This is the cross wall between two sliding 28 kg battery trays and the electrical bay of a rack case. It stops the trays and carries their sockets. We build 2,000 a year.

Positions are from the case's centreline (right positive, seen from the front) and underside. The case is 430.6 mm wide inside, 427.7 above 114.5; floor at 1.2, cover at 130.8.

- Floating sockets behind the wall at x = -29.2 and 175.2, height 64.9. Their funnels are 18 x 40, and their posts sit 28 above and below.
- The trays' guide walls end in tenons 30 high from 43.4: 1.2 thick at x = ±203.7, 2.4 at the middle.
- M4 earth studs at x = -66.2 and 138.2, height 84.9.
- Cooling air, 2 litres a second, comes over the right tray into a duct 67.6 wide at x = 74, and returns over the left tray, centred on x = -102. Tray lids reach 113.1.

Earth path: 0.1 ohm at most.

One folded sheet can stop the trays, locate the sockets and pass the air. It is 1.2 mm DC01, turret punched, folded on four sides and spot welded into the case, which also earths it. The side and bottom flanges are 14 mm deep for the welds, the top one 28 mm. The side flanges end at 113.5 mm, below the step in the case walls; above that the sheet is narrower.

Each socket window is 18 x 40 mm, so the whole mouth of the funnel is open to a plug that arrives off centre. The tenon slots start at 43.4 mm, so the guide walls rest on their lower edges, with 1 mm spare above.

Six slots of 8.5 x 15 mm feed the duct. The lids leave 12.4 mm of their height open, so the air passes at 0.002/(6 x 8.5 x 12.4 x 10⁻⁶) = 3.2 m/s. Sixteen equal slots take it back over the left tray, where there is more width.

The part in build123d (millimetres):

```python
"""Bulkhead."""

from build123d import *

W = 433
H = 132
T, R = 1.2, 1.2  # sheet thickness and inside bend radius
RELIEF, LAP = 3, 14  # corner relief and spot-welded lap
BEZEL = 34
INSIDE = W / 2 - T
EDGE = INSIDE - RELIEF
SKIRT = 12.5
JOG_RUN = 5  # the joggle under the skirt is as long as the brake needs
FLANGE_TOP = H - SKIRT - JOG_RUN - 1
MOUTH = 115.5  # top of the tray opening
BAT_L = 151
BAT_W = 65
GLIDE = 0.5
SLACK_W, SLACK_L, PLAY = 3, 4, 0.75  # 1 for each battery, and at each side of a tray
TRAY_W, TRAY_L = 3 * BAT_W + 2 * T + SLACK_W, 3 * BAT_L + BAT_W + 2 * T + SLACK_L
TRAY_X, TRAY_Y, TRAY_Z = T + PLAY + TRAY_W / 2, BEZEL + 6, 2 * T + GLIDE
BAY = TRAY_X + TRAY_W / 2 + PLAY
BULKHEAD = TRAY_Y + TRAY_L
WALL_H = MOUTH - T
WALL_Z = T + WALL_H / 2
TENON = 30
PLUG_W = 12
PLUG_H = 34
PLUG_SCREWS = [(0, -28), (0, 28)]
DUCT_X = 74
DOWN = (Align.CENTER, Align.CENTER, Align.MAX)
CUT = Mode.SUBTRACT


def seats(points, z=0, on=Location()):
    return [on * Pos(x, y, z) for x, y in points]


def in_trays(places):
    return [tray * place for tray in TRAYS for place in places]


TRAYS = [Pos(s * TRAY_X, TRAY_Y, TRAY_Z) for s in (-1, 1)]
PLUG, BAY_STUD = [Pos(x, TRAY_L, z) * Rot(-90, 0, 0) for x, z in ((73, 62), (36, 82))]
SOCKET = PLUG * Pos(0, 0, T)


def folded(axis, start, end, *path):
    """A strip from start to end along axis, folded to path; the metal lies to the left of the path."""
    plane = {"x": Plane.YZ.offset(start), "y": Plane.XZ.offset(-end), "z": Plane.XY.offset(start)}[axis]
    with BuildPart() as strip:
        with BuildSketch(plane):
            with BuildLine():
                Polyline(path)
                offset(amount=T, side=Side.LEFT, kind=Kind.INTERSECTION)
            make_face()
        extrude(amount=end - start, dir=plane.z_dir)
        for a, b, c in zip(*[map(Vector, path[i:]) for i in range(3)]):
            for radius, corner in zip((R + T, R) if (b - a).cross(c - b).Z > 0 else (R, R + T),
                                      strip.edges().filter_by(Axis(plane.location)).sort_by_distance(plane.from_local_coords(b))):
                fillet(strip.edges().sort_by_distance(corner.center())[0], radius)
    return strip.part


def pierce(places, d, depth=T):
    with Locations(*places):
        Cylinder(d / 2, depth, align=DOWN, mode=CUT)


def window(places, w, h):
    with Locations(*places):
        Box(w, h, 2 * T, mode=CUT)


with BuildPart() as p:
    add(folded("z", T + RELIEF, FLANGE_TOP, (INSIDE, -LAP), (INSIDE, 0), (-INSIDE, 0), (-INSIDE, -LAP)))
    add(folded("x", -EDGE, EDGE, (-LAP, T), (0, T), (0, H - T), (-2 * LAP, H - T)))
    with Locations((0, -BULKHEAD - T)):
        window(in_trays([SOCKET]), PLUG_W + 6, PLUG_H + 6)
        pierce(in_trays(seats(PLUG_SCREWS, 0, SOCKET)), 4.2)
        pierce(in_trays([BAY_STUD * Pos(0, 0, T)]), 4)
    with Locations(Plane.XZ):
        for x, count in ((DUCT_X, 6), (-TRAY_X, 16)):  # air comes over the right tray into the duct, and leaves over the left
            with Locations((x, 118)), GridLocations(11, 0, count, 1):
                window([(0, 0)], 8.5, 15)
        window([(s * (BAY + T / 2), WALL_Z + 0.5) for s in (-1, 1)], T + 0.4, TENON + 1)  # take the walls' tenons
        window([(0, WALL_Z + 0.5)], 2 * T + 0.4, TENON + 1)

result = p.part
```
